Close the rear of a robot's gear case with a cover that also carries a bearing and a seal. Datum: the joint face, on the axis of the main shaft; z outward, x down and y to the right as seen from behind.

The iron case's outline wraps circles of radius 185 at (0, 0), 132 at (-48, -157) and 95 at (60, -194). Its rim is 24 mm wide; place screws and dowels there as you like.

Main shaft: a hub of 90 mm reaches z = 45, turns, and needs a seal 90 × 110 × 12. A 14 mm cable bundle leaves its bore along the axis. Second shaft, at (-47.9, -156.6): a taper bearing's outer ring, 52 × 13, whose back with a 1 mm shim rests at z = 36.25. It carries up to 9 kN across. A 206 mm gear beside it reaches z = 13, and the motor's 28.5 mm pinion that drives it, at (59.9, -193.7), reaches z = 15.

Oil inside, wash water outside, 300 a year.

The bearing seat must line up with its partner in the case, and the weight hangs on a moving arm. I choose A356, sand-cast over a core: 9 kN on a 52 × 13 mm seat is only 13 MPa.

The cover is 64 mm high with a 12 mm end wall and 3° of draft. Bosses inside carry the bearing at z = 23 to 36.25 and the seal at z = 29 to 41. The end wall has a 40 mm hole for a cable gland.

Twelve M8 screws sit in notches round the edge, on spot faces 20 mm above the joint, so they are short and easy to reach. For position, one dowel fits a reamed 8.02 mm hole. The other stands in a slot along the line between them, so it stops rotation without fighting the spacing when the aluminium warms. Joint face, seats, hole and slot are cut in one set-up, which ties the bearing to the dowels. The joint face is bare, and flange sealant closes it against oil and water; a gasket would shift the bearing's seat.

The model, in CadQuery:

```python
"""Gear cover."""

import math

import cadquery as cq

DRAFT = 1.5
STOCK = 4  # machining stock on castings
SHIM = 1  # the shims that preload taper bearings are picked at assembly, from 0.7 to 1.3


def normal(one, other):
    """The outward angle of the line drawn from one circle (x, y, r) to the other."""
    (x0, y0, r0), (x1, y1, r1) = one, other
    return math.atan2(y1 - y0, x1 - x0) - math.acos((r0 - r1) / math.hypot(x1 - x0, y1 - y0))


def outline(circles, z=0):
    """The line drawn anticlockwise round circles (x, y, r), at the height z."""
    lines = []
    for one, other in zip(circles, circles[1:] + circles[:1]):
        angle = normal(one, other)
        lines.append([(x + r * math.cos(angle), y + r * math.sin(angle)) for x, y, r in (one, other)])
    profile = cq.Workplane("XY", origin=(0, 0, z)).moveTo(*lines[0][0])
    for (_, end), (following, _) in zip(lines, lines[1:] + lines[:1]):
        profile = profile.lineTo(*end).tangentArcPoint(following, relative=False)
    return profile.close()


def grown(circles, by):
    return [(x, y, r + by) for x, y, r in circles]


def centres(one, other):
    """The distance between two gears (module, teeth, shift, width)."""
    return one[0] * (one[1] + other[1]) / 2


def pad(circles, z, height, edge=0, draft=DRAFT):
    """A drafted pad on the height z, with its far edge rounded."""
    body = outline(circles, z).extrude(height, taper=draft)
    return body.faces(">Z").edges().fillet(edge) if edge else body


def boss(x, y, z, diameter, height, foot=-1):
    """A drafted round boss whose top lies at the point, with its foot below (-1) or above (1)."""
    r = diameter / 2
    return cq.Solid.makeCone(r, r + height * math.tan(math.radians(DRAFT)), height, cq.Vector(x, y, z), cq.Vector(0, 0, foot))


def turned(points, x, y, z):
    """A section of (radius, height) points, revolved about the upright axis through a point."""
    return cq.Workplane("XZ", origin=(x, y, z)).polyline(points).close().revolve(360, (0, 0, 0), (0, 1, 0))


def bored(x, y, z, d, depth, lead=1):
    """The tool for a bore that runs upwards from the point."""
    r = d / 2
    return turned([(0, 0), (r + lead, 0), (r, lead), (r, depth), (0, depth)], x, y, z)


# bore, outside, width
REAR_BEARING = (140, 190, 32)  # taper roller bearing 32928, 140 x 190 x 32
LAY_BEARING = (25, 52, 16.25)  # taper roller bearing 30205, 25 x 52 x 16.25
REAR_SEAL = (90, 110, 12)


def housing(bearing):
    """The P7 bore that an outer ring is pressed into."""
    outside = bearing[1]
    return round(outside - 0.0125 * outside ** (1 / 3), 2)


GLAND_HOLE = 40

GEAR_SPLIT_X = 305
GEAR_COVER_H = 64
REAR_CUP_X = 221
# module, teeth, shift, width
MOTOR_PINION, LAY_WHEEL = (1.5, 17, 0, 22), (1.5, 135, 0, 18)
LAY_PINION, TUBE_WHEEL = (2.5, 14, 0.3, 46), (2.5, 117, -0.3, 40)
LAY_TURN, MOTOR_4_TURN = math.radians(-107), math.radians(-19)  # from the main shaft to the second, and on to the motor's pinion
LAY_AT = cq.Vector(math.cos(LAY_TURN), math.sin(LAY_TURN), 0) * centres(LAY_PINION, TUBE_WHEEL)
MOTOR_4_AT = LAY_AT + cq.Vector(math.cos(MOTOR_4_TURN), math.sin(MOTOR_4_TURN), 0) * centres(MOTOR_PINION, LAY_WHEEL)
TUBE_WHEEL_X = REAR_CUP_X + REAR_BEARING[2] + SHIM
LAY_X, LAY_HUB = TUBE_WHEEL_X - 2, 26
LAY_END_X = LAY_X + LAY_PINION[3] + LAY_HUB
GEAR_CASE = [(0, 0, 185), (LAY_AT.x, LAY_AT.y, 132), (MOTOR_4_AT.x, MOTOR_4_AT.y, 132 + MOTOR_4_AT.y - LAY_AT.y)]
GEAR_RIM = 24


def around(circles, inset, count, start=0):
    """Points evenly spaced round an outline."""
    rim = cq.Face.makeFromWires(outline(grown(circles, -inset)).val()).outerWire()
    return [(round(point.x), round(point.y)) for point in (rim.positionAt((k + start) / count) for k in range(count))]


GEAR_SCREWS, GEAR_DOWELS = around(GEAR_CASE, 12, 12), around(GEAR_CASE, 12, 2, 1 / 12)
GEAR_COVER_GRIP = 20
COVER_BOSS_Z, COVER_SEAL_Z = 23, 29
SEAT_STOCK = 1.5  # on the floors of the covers' notches, which are spot-faced for the screws' heads
DOWEL_HOLE, DOWEL_DEPTH, DOWEL_FLOAT = 8.02, 10, 1


def outward(circles, x, y):
    """The angle of the shortest way from a point out through an outline."""
    angles = [normal(one, other) for one, other in zip(circles, circles[1:] + circles[:1])]
    angles += [math.atan2(y - cy, x - cx) for cx, cy, _ in circles]
    return min(angles, key=lambda a: max((cx - x) * math.cos(a) + (cy - y) * math.sin(a) + r for cx, cy, r in circles))


def screw_notches(circles, points, r, z):
    """From each of a cover's screws out through its wall, over a seat at the height z."""
    notch = [(0, 0, r), (24, 0, r + 3)]
    return [
        pad(notch, z + SEAT_STOCK, 70, draft=-2)
        .rotate((0, 0, 0), (0, 0, 1), math.degrees(outward(circles, x, y)))
        .translate((x, y, 0))
        for x, y in points
    ]


skin = pad(GEAR_CASE, -STOCK, GEAR_COVER_H + STOCK, 36, draft=3)
for notch in screw_notches(GEAR_CASE, GEAR_SCREWS, 7.5, GEAR_COVER_GRIP):
    skin = skin.cut(notch)

room = (
    pad(grown(GEAR_CASE, 1 - GEAR_RIM), -5, GEAR_COVER_H - 7, 20, draft=3)
    .cut(boss(LAY_AT.x, LAY_AT.y, COVER_BOSS_Z, 76, 40, foot=1))
    .cut(boss(0, 0, COVER_SEAL_Z, 132, 40, foot=1))
    .union(cq.Workplane(obj=boss(0, 0, 49, 96, 30)))
    .union(cq.Workplane(obj=boss(LAY_AT.x, LAY_AT.y, 52, 44, 34)))
)

lay_depth = LAY_END_X + LAY_BEARING[2] + SHIM - GEAR_SPLIT_X - COVER_BOSS_Z
part = (
    skin.cut(room)
    .cut(bored(LAY_AT.x, LAY_AT.y, COVER_BOSS_Z, housing(LAY_BEARING), lay_depth))
    .cut(bored(0, 0, COVER_SEAL_Z, REAR_SEAL[1], REAR_SEAL[2]))
    .cut(cq.Workplane("XY").rect(1000, 1000).extrude(-2 * STOCK))
)

# screws and cable gland
part = (
    part.copyWorkplane(cq.Workplane("XY", origin=(0, 0, GEAR_COVER_GRIP + SEAT_STOCK)))
    .pushPoints(GEAR_SCREWS)
    .cboreHole(9, 14, SEAT_STOCK)
    .copyWorkplane(cq.Workplane("XY", origin=(0, 0, GEAR_COVER_H)))
    .pushPoints([(0, 0)])
    .hole(GLAND_HOLE, 16)
)

# dowels: a reamed hole, and a slot that points at it
r = DOWEL_HOLE / 2
(x0, y0), (x1, y1) = GEAR_DOWELS
dowel_hole = turned([(0, 0), (r, 0), (r, DOWEL_DEPTH), (0, DOWEL_DEPTH + 0.6 * r)], x0, y0, 0)
dowel_slot = (
    cq.Workplane("XY", origin=(x1, y1, 0))
    .slot2D(2 * DOWEL_FLOAT + DOWEL_HOLE, DOWEL_HOLE, math.degrees(math.atan2(y1 - y0, x1 - x0)))
    .extrude(DOWEL_DEPTH)
)

result = part.cut(dowel_hole).cut(dowel_slot)
```
